- Purpose: hold a live brass brush guide in an earthed aluminium housing, insulated and lined up with the shaft.
- Datum: a flat seat on the housing, 38.5 mm from the shaft's line; heights count outward.
- Housing: a 17 mm bore runs inward from the seat. An M3 set screw with a soft pad comes in parallel to the shaft, 5 mm below the seat.
- Guide: 12 mm across, 14 mm from 2 mm below the seat up to its end at 6.5 mm. It carries about 51 V.
- A screw plug with a 13.8 mm head closes the guide; the head's top is at 8.5 mm.
- A soft cover, pulled off by hand, has to stay on over the outside.
- Warm, with carbon dust inside. 4,800 pieces a year.

Insulation beside a hot motor, in a shape that grips a metal insert, points to phenolic pressed round the guide. The guide's step from 12 to 14 mm then rests on the phenolic, so the screw plug cannot push it inward.

Below the seat the sleeve is 16.95 mm across and tapers by 0.25 mm, so it leaves the mould and enters the bore easily. It reaches 11.5 mm down. The wall is 2.5 mm, and 1.5 mm where the guide's head dips below the seat. A flat about 0.4 mm deep takes the set screw's pad, which turns the brush way into line.

Above the seat a 19 mm collar rests on the housing and sets the depth. It rises to 8.5 mm, 2 mm past the brass, so the live edge is sunk. A 19.8 mm bead, 5 mm up, holds the cover. It is also where the mould parts.

CAD program (build123d, mm):

```python
"""Holder sleeve."""

from build123d import *

EDGE = 0.3
LEAD_IN = 0.5
BOND = 0.05
R_CAP_SEAT = 38.5
GUIDE_D = 12
GUIDE_HEAD_D = 14
R_GUIDE_HEAD = 36.5
HOLDER_D = 17
HOLDER_COLLAR_D = 19
R_HOLDER = 27
R_HOLDER_TOP = 47
HOLDER_FLAT = 0.5
HOLDER_FLAT_L = 9
BEAD_D = 19.8
BEAD_AT = 5


def broken(corners):
    """Corners (diameter, z) or (diameter, z, chamfer) of a turned piece as points (radius, z)."""
    plain = [Vector(c[0] / 2, c[1]) for c in corners]
    points = []
    for k, (corner, here) in enumerate(zip(corners, plain)):
        neighbours = (plain[k - 1], plain[(k + 1) % len(plain)])
        points += [here + (n - here).normalized() * corner[2] for n in neighbours] if len(corner) > 2 else [here]
    return [(p.X, p.Y) for p in points]


def section(corners):
    with BuildSketch(Plane.XZ) as sketch:
        Polygon(*broken(corners), align=None)
    return sketch.sketch


HOLDER_IN, HOLDER_OUT, HOLDER_STEP = R_HOLDER - R_CAP_SEAT, R_HOLDER_TOP - R_CAP_SEAT, R_GUIDE_HEAD - R_CAP_SEAT
HOLDER_DRAFT = 0.25  # on the diameter
HOLDER_SLEEVE = [
    (GUIDE_D, HOLDER_IN), (HOLDER_D - BOND - HOLDER_DRAFT, HOLDER_IN, EDGE), (HOLDER_D - BOND, 0), (HOLDER_COLLAR_D - HOLDER_DRAFT / 2, 0),
    (HOLDER_COLLAR_D, BEAD_AT - EDGE), (BEAD_D, BEAD_AT), (HOLDER_COLLAR_D, HOLDER_OUT, LEAD_IN), (GUIDE_HEAD_D, HOLDER_OUT), (GUIDE_HEAD_D, HOLDER_STEP), (GUIDE_D, HOLDER_STEP)]
HOLDER_FLAT_AT = HOLDER_D / 2 - HOLDER_FLAT

with BuildPart() as part:
    revolve(section(HOLDER_SLEEVE), Axis.Z)
    with Locations((HOLDER_FLAT_AT, 0, HOLDER_IN)):  # the set screw's soft pad bears here, and clocks the holder while its glue sets
        Box(HOLDER_D, HOLDER_D, HOLDER_FLAT_L, align=(Align.MIN, Align.CENTER, Align.MIN), mode=Mode.SUBTRACT)

result = part.part
```
